Close the tunnel through which a valve actuator's hand worm is fitted, and carry the worm's outer end. Depths are from the housing's face.

The tunnel has an M28 × 1.5 thread 10 mm deep, then a 26.5 mm bore down to a step at 26 mm. A recess 32 mm wide and 1.15 mm deep at the face takes a 1.5 mm O-ring. On the step lies a spring pack, 26 mm across, which must be held at a length of 11.9 mm. A nut on the worm, 18 mm across flats and 6 mm high, stands on the pack and can move 2.4 mm outward.

The worm's spindle, of nickel-plated steel, is 9.92 mm thick and turns slowly by hand. Its own O-ring sits 2 mm outside the face and shifts 2.4 mm either way. The handwheel's hub starts 12 mm out and comes 2.4 mm nearer.

The pack can push with 2,840 N. Rain and flooding, -30 to 70 °C. 3,000 a year.

One brass piece is stop, bearing and closure. Brass runs well against a slow steel spindle, so no separate bush is needed.

The plug screws in until its hexagon meets the housing, which also closes the O-ring's recess and squeezes the ring by 23%. From there the plug reaches 14.1 mm in, and 26 − 14.1 = 11.9 mm is left for the spring pack. The end is a rim from 21.5 to 25.4 mm across, 144 mm² in all, so 2,840 N presses it with only 20 MPa.

Inside the rim a recess of 21.5 mm clears the nut's 20.8 mm corners. It is 9.1 mm deep, 0.7 mm more than the nut and its travel need. A 20° cone then leads the spindle's O-ring into the 10 mm bore, which runs from 3 mm inside the face to 7 mm outside, so the ring stays in it at either end of its shift.

The plug is turned from hexagon bar, whose 34 mm flats serve the spanner as they are, and nickel plated. The 10 mm bore is stopped up during plating, so that the spindle's nickel runs on bare brass: nickel on nickel would gall.

CAD program (CadQuery, mm):

```python
"""Worm plug. Its axis is z, which points out of the housing, whose face lies at z = 66 (TUNNEL_END)."""

from math import cos, radians, tan
import cadquery as cq

RUN = 0.05
LEAD_IN = 0.7
WHEEL_BORE = 10
SHIFT = 2.4
PACK_D = 26.5
PACK_Y = 40
PACK_L = 11.9
TUNNEL_END = 66
PLUG_THREAD = 28
PLUG_HEX = 34


def lead_in(d, mouth, angle):
    """The cone that leads an O-ring into a bore"""
    return [(d / 2 + LEAD_IN, mouth), (d / 2, mouth + LEAD_IN / tan(radians(angle)))]


def shaft(profile):
    """Revolves (r, z) points, closed to the axis, about z."""
    points = [(0, profile[0][1]), *profile, (0, profile[-1][1])]
    return cq.Workplane("XZ").polyline(points).close().revolve(360, (0, 0, 0), (0, 1, 0))


HAND_NUT = PACK_Y + PACK_L
HAND_NUT_H = 6
PLUG = [(PACK_D / 2 - 0.55, PACK_Y + PACK_L), ((PACK_D - RUN) / 2, PACK_Y + PACK_L + 0.5), ((PACK_D - RUN) / 2, TUNNEL_END - 8.8),
        (PLUG_THREAD / 2, TUNNEL_END - 8), (PLUG_THREAD / 2, TUNNEL_END - 3), (12.9, TUNNEL_END - 3), (12.9, TUNNEL_END)]
PLUG_H, PLUG_FLOOR = 7, HAND_NUT + HAND_NUT_H + SHIFT + 0.7
PLUG_RECESS = [(10.75, PACK_Y + PACK_L), (10.75, PLUG_FLOOR), *lead_in(WHEEL_BORE, PLUG_FLOOR, 20)]

head = (
    cq.Workplane("XY", origin=(0, 0, TUNNEL_END))
    .polygon(6, PLUG_HEX / cos(radians(30)))
    .extrude(PLUG_H)
)

result = (
    shaft(PLUG)
    .union(head)
    .cut(shaft([*PLUG_RECESS, (WHEEL_BORE / 2, TUNNEL_END + PLUG_H)]))
)
```
